A robot's wrist tilts between the two cheeks of a fork. On one side a reducer carries and locates it; on the other it turns in a ball bearing, which this part holds in the cheek. Distances count outward from the fork's middle.

- Cheek: 64 H7 bore from 42 to 57, then an 80 mm recess to the outside at 66. Six M3 threads, evenly spaced on a 72 mm circle, in the recess's floor.
- Bearing: 30 x 47 x 9, from 52 to 61, already pressed on the wrist's stub shaft. It must be free to shift lengthwise, as the reducer alone fixes the wrist's place.
- The stub shaft has a 61 mm flange and is put in from outside, through the cheek's bore. Its screw heads, on a 54 mm circle, turn with it and reach out to 47.
- Radial load up to 300 N.
- It must come out again for service, though it fits tightly and nothing can reach behind it.

400 a year.

The stub shaft's 61 mm flange has to pass the cheek, so the cheek's bore must be far larger than the 47 mm bearing. A sleeve fills the difference after the shaft is in.

It is turned from C45. The outside is 63.96 mm for a close fit in the 64 H7 bore, and the 47 mm bore lets the bearing's outer ring slide, so the wrist is not held lengthwise twice. The wall between is 8.5 mm, ample for 300 N.

The sleeve starts at 48, 1 mm clear of the turning screw heads, and pilots in the cheek over 9 mm. A flange of 79 mm, 6 mm thick, lies in the recess and ends 3 mm below the cheek's face. Six M3 screws hold it. Two more M3 holes in the flange are threaded: screws turned in there press on the recess's floor and push the sleeve out.

CAD program (build123d, mm):

```python
"""Bearing sleeve."""

import math
from typing import NamedTuple
from build123d import *

class Holes(NamedTuple):
    """A pattern of holes in a face, whose normal points out of the metal."""
    face: Plane
    at: list
    d: float
    depth: float
    thread: float = 0  # tapped so deep
    reamed: bool = False
    sink: tuple = ()  # diameter and height of a counterbore above the face


class Bore(NamedTuple):
    """A round recess about the origin of a face, from one depth to another."""
    face: Plane
    d: float
    top: float
    floor: float
    fit: bool = False  # H7, with a lead-in


def ring(circle, angles, x=0.0, y=0.0):
    return [(x + circle / 2 * math.cos(math.radians(a)), y + circle / 2 * math.sin(math.radians(a))) for a in angles]


def tapped(face, at, d, thread):
    return Holes(face, at, d, thread + 2.5 * PITCH[d], thread)


def at_y(y):
    return Plane.XZ.offset(-y)


def at_z(z):
    return Plane.XY.offset(z)


def centred(face, u, v):
    return Plane(face.from_local_coords((u, v)), face.x_dir, face.z_dir)


FOREARM = 665
LEAD_IN = 0.5
SLIP = 0.04  # a pilot is so much under its H7 bore
PITCH = {3: 0.5, 4: 0.7, 5: 0.8, 6: 1, 8: 1.25, 10: 1.5, 12: 1.75, 32: 1.5}
TAP_DRILL = {3: 2.5, 4: 3.3, 5: 4.2, 6: 5, 8: 6.8, 10: 8.5, 12: 10.2, 32: 30.5}
CLEAR = {3: 3.4, 4: 4.5, 5: 5.5, 6: 6.6, 8: 9, 10: 11, 12: 13.5, 16: 18}  # ISO 273
DRILL_POINT = 140
SIX = (30, 90, 150, 210, 270, 330)
FORK_HALF = 66
WRIST = centred(at_y(-FORK_HALF), FOREARM, 0)
J5_FLANGE = 79
J5_BODY = 64
J5_CIRCLE = 72
J5_SUNK = 9
UNIT_FLANGE = 6
MAIN_BEARING = (30, 47, 9)
SLEEVE_START = 48  # 1 mm clear of the turning screw heads; the bearing floats in the sleeve, as the reducer alone locates the wrist
SLEEVE_SCREWS = tapped(WRIST.offset(-J5_SUNK), ring(J5_CIRCLE, SIX), 3, 7.5)


def sharp(points):
    return Face(Wire.make_polygon(points))


def turned(profile, plane=Plane.XY):
    """A profile of (radius, height) revolved about the plane's normal."""
    return plane * Solid.revolve(Plane.XZ * sharp(profile), 360, Axis.Z)


def remove(*solids):
    add(list(solids), mode=Mode.SUBTRACT)


def machine(*features):
    """Cuts bores and hole patterns into the piece being built."""
    holes = []
    for f in features:
        r = f.d / 2
        if isinstance(f, Bore):
            mouth = [(r, -f.top - LEAD_IN), (r + LEAD_IN, -f.top)] if f.fit else [(r, -f.top)]
            remove(turned([(0, -f.floor), (r, -f.floor), *mouth, (0, -f.top)], f.face))
            continue
        core = TAP_DRILL[f.d] / 2 if f.thread and f.thread < f.depth else r
        step = [(r, -f.thread), (core, -f.thread)] if core < r else []
        mouth = [(0, f.sink[1]), (f.sink[0] / 2, f.sink[1]), (f.sink[0] / 2, 0)] if f.sink else [(0, 0)]
        tool = turned([*mouth, (r, 0), *step, (core, -f.depth), (0, -f.depth - core / math.tan(math.radians(DRILL_POINT / 2)))])
        holes += [f.face.location * Pos(u, v) * tool for u, v in f.at]
    if holes:
        remove(*holes)


def turn(profile):
    revolve(Plane.XZ * sharp(profile), Axis.Z)


J5_BACK = FORK_HALF - J5_SUNK
SLEEVE_END = J5_BACK + UNIT_FLANGE
SLEEVE_HOLES = Holes(at_z(SLEEVE_END), SLEEVE_SCREWS.at, CLEAR[3], UNIT_FLANGE + 1)
JACK_HOLES = Holes(at_z(SLEEVE_END), ring(J5_CIRCLE, (0, 180)), 3, UNIT_FLANGE, UNIT_FLANGE)  # two screws here push the sleeve out


def sleeve_profile():
    bore, pilot, flange = MAIN_BEARING[1] / 2, (J5_BODY - SLIP) / 2, J5_FLANGE / 2
    return [(bore + LEAD_IN, SLEEVE_START), (pilot - LEAD_IN, SLEEVE_START), (pilot, SLEEVE_START + LEAD_IN), (pilot, J5_BACK), (flange, J5_BACK),
            (flange, SLEEVE_END), (bore, SLEEVE_END), (bore, SLEEVE_START + LEAD_IN)]


with BuildPart() as p:
    turn(sleeve_profile())
    machine(SLEEVE_HOLES, JACK_HOLES)

result = p.part
```
